The yaw joint of a robot's wrist turns between two bearings. This part holds the upper one and ties it back to the wrist's fork. Ten a year.

Datum: the yaw axis, and the flat top of the fork's rear bar.

- Bearing: 6800, 10 x 19 x 5 mm, with its lower face level with the datum face. It goes in from below.
- The bar's top is 26 mm wide and lies 48 to 55 mm behind the axis. It has M3 threads 9 mm to each side at 51 mm, and 2 mm dowels 3 mm to each side at 51.5 mm, which stand 4 mm proud.
- A motor 17 mm across stands upright 35.8 mm behind the axis and passes through this part's level. It can shift 0.7 mm forward or back.
- Bearing load: up to 220 N along the part and 90 N sideways.
- Motor leads have to be tied to its side.
- The joint must come apart for service.

The motor stands exactly where a straight arm would run, so the arm goes round it. A 19 mm hole gives the motor 1 mm all round, and still 0.3 mm when it has shifted by 0.7. In an arm 26 mm wide that leaves two walls of 3.5 mm.

To make up for them the arm is 14 mm deep from the bar to past the motor. With 90 N sideways, each wall carries 90 × 35.8 / 22.5 = 143 N on 3.5 × 14 = 49 mm², or 3 MPa.

A 4 mm cross hole for a cable tie lies 20 mm behind the axis. Level with the motor it would open into the motor's hole, where a tie about 1 mm thick finds 1 mm beside the motor, and 0.9 mm once the motor has shifted back. At 20 mm the arm is solid, and the tie runs straight through and back over the top. The motor's leads come down the side up to 20 mm farther back, so they run forward to the tie and back again. The harness's designer is asked for 2 × 20 = 40 mm more lead.

Round the bearing 7 mm is enough: a 5 mm seat and a 2 mm lip above it, with a 15.5 mm opening, which stops the outer ring. The seat is 18.99 mm, a light press.

It is milled from 6061-T6, with the underside, bearing seat and dowel holes in one set-up, which keeps the seat square to the bar's top. The dowel holes are 2.05 mm, so the dowels bring the arm near its place, and let it go once its two sunk M3 screws are out.

The dowels can't set the two yaw bearings in line. They are only 6 mm apart, so 0.05 mm of play lets the arm's bearing stand 0.05 / 6 × 51.5 = 0.43 mm to either side. The lower bearing is 50 mm away, so the axis can lean 0.5°, and bearings of this kind take about 0.15°. Closer holes do not cure it: even at 2.01 mm, 0.01 mm of play and 0.01 mm of error in a hole's place leave 0.02 / 6 × 51.5 = 0.17 mm, or 0.2°.

So the joint itself sets the arm, at assembly and after each service. With the shaft in both bearings and its drive off, the arm is swung to each side until the joint turns stiffly, and screwed down midway. Friction then holds it, so the faces of arm and bar stay unpainted. The loads ask up to 90 × 51 / 18 + 220 / 2 = 365 N of one screw. An M3 of class 12.9 at 1.8 N m clamps with about 3 kN, which holds 450 N at a friction of 0.15.

The part in FreeCAD (millimetres):

```python
"""Wrist top arm. The yaw axis is the z axis, the fork's bar lies toward +y, and the bar's top, the datum face, is at z = 18."""

import FreeCAD as App
import Part
from FreeCAD import Vector

BEAM_HALF = 13
BELT_CENTRES = 35.8
SMALL_D = 17
WRIST_PLATE_T = 7
ROLL_FLANGE_Y = (55, 59)
FORK_BAR_Y = (48, ROLL_FLANGE_Y[0])
FORK_TOP_Z = 18
CLEARANCE = {1.6: 1.8, 2: 2.2, 2.5: 2.9, 3: 3.4, 4: 4.5, 5: 5.5, 6: 6.6, 8: 9}
COUNTERBORE = {1.6: 3.3, 2: 4.3, 2.5: 5, 3: 6, 4: 8, 5: 10, 6: 11, 8: 15}
BEARINGS = {"6805": (25, 37, 7), "6800": (10, 19, 5), "6900": (10, 22, 6), "6001": (12, 28, 8), "6804": (20, 32, 7), "6801": (12, 21, 5), "6705": (25, 32, 4), "6701": (12, 18, 4), "MR84": (4, 8, 2)}
DOWEL_SLIP = 2.05  # brings the arm near its place; the joint itself sets it
TIGHT = 0.01  # what a bearing's seat is under its ring: K7 in aluminium
X, Z = Vector(1, 0, 0), Vector(0, 0, 1)


def block(x, y, z):
    return Part.makeBox(x[1] - x[0], y[1] - y[0], z[1] - z[0], Vector(x[0], y[0], z[0]))


def hole(d, at, way, depth):
    return Part.makeCylinder(d / 2, depth, at, way)


def counterbored(size, at, way, through, sink):
    return hole(CLEARANCE[size], at, way, through).fuse(hole(COUNTERBORE[size], at, way, sink))


def seat(d, at, way, depth, lead=0.3):
    """A fitting bore with a lead-in."""
    cone = Part.makeCone(d / 2 + lead, d / 2, lead, at, way)
    return cone.fuse(hole(d, at + way * lead, way, depth - lead))


TOP_ARM_SCREWS = [(x, FORK_BAR_Y[0] + 3) for x in (-9, 9)]
TOP_ARM_DOWELS = [(x, sum(FORK_BAR_Y) / 2) for x in (-3, 3)]


def fork_plan(half, z, back=FORK_BAR_Y[1]):
    left, right = Vector(-half, 0, z), Vector(half, 0, z)
    back_right, back_left = Vector(half, back, z), Vector(-half, back, z)
    edges = [
        Part.Arc(left, Vector(0, -half, z), right).toShape(),
        Part.LineSegment(right, back_right).toShape(),
        Part.LineSegment(back_right, back_left).toShape(),
        Part.LineSegment(back_left, left).toShape(),
    ]
    return Part.Face(Part.Wire(edges))


top = FORK_TOP_Z + 14
part = fork_plan(BEAM_HALF, FORK_TOP_Z).extrude(Vector(0, 0, top - FORK_TOP_Z))
part = part.cut(block((-20, 20), (-20, 13), (FORK_TOP_Z + WRIST_PLATE_T, top)))
part = part.cut(seat(BEARINGS["6800"][1] - TIGHT, Vector(0, 0, FORK_TOP_Z), Z, BEARINGS["6800"][2]))
part = part.cut(hole(15.5, Vector(0, 0, FORK_TOP_Z), Z, WRIST_PLATE_T))
part = part.cut(hole(SMALL_D + 2, Vector(0, BELT_CENTRES, FORK_TOP_Z), Z, 14))
for x, y in TOP_ARM_SCREWS:
    part = part.cut(counterbored(3, Vector(x, y, top), Vector(0, 0, -1), 14, 8.5))
for x, y in TOP_ARM_DOWELS:
    part = part.cut(hole(DOWEL_SLIP, Vector(x, y, FORK_TOP_Z), Z, 5))
part = part.cut(hole(4, Vector(-BEAM_HALF, 20, top - 6), X, 2 * BEAM_HALF))  # cable tie, in the solid between bearing and motor

result = part.removeSplitter()
Part.show(result)
```
